Inside a feeder's turning drum, screws fall from its vanes toward a narrow track. We lose most of them past its sides. Add a guide on each side of the track, two per feeder and 400 a year.

Datum: the track's middle (x), its top face (z) and the hopper's back wall (y, into the drum). The track is 8 mm wide, 26 mm long inside the drum, and vibrates, so it must not be touched. The guides are welded to the hopper's back wall at y 0.

The drum's axis is at z −22. Its mouth, from y 1 to 3, has a radius of 38, and the vanes' tips pass at a radius of 40. Everything fixed must stay inside both. The only load is falling M3 x 8 screws.

A small flat plate is enough: 12 x 20 mm of 1.5 mm stainless steel 304, laser cut and tumbled, because bare stainless has no coat for the screws to chip. It is welded on by its 12 mm edge.

It leans outward at 45°. Its lower edge is at x 5, 1 mm beside the track and 0.5 mm above its top, so the track can shake freely and screws still roll onto it.

The 12 mm width brings the upper edge to x 13.5, so the pair gathers screws over 27 mm instead of 8. That edge is 34 mm from the drum's axis, about 4 mm inside the mouth and 6 mm inside the vanes. The plate runs 20 mm into the drum, so the track's last 6 mm are without a guide. Corners have a 0.5 mm radius.

CAD program (CadQuery, mm):

```python
"""Track wing."""

import cadquery as cq

SHELL = 1.5
WING_SIZE = (12, 20)


def make_track_wing():
    """Two of them gather the falling screws onto the track.
    Drawn flat, not in the brief's datum: x runs up the slope from the lower edge, y 0 is 10 mm from the hopper's wall, and the screws slide on the face at z 0."""
    return (
        cq.Workplane("XY")
        .box(*WING_SIZE, SHELL, centered=(False, True, False))
        .translate((0, 0, -SHELL))
        .edges("|Z")
        .fillet(0.5)
    )


result = make_track_wing()
```
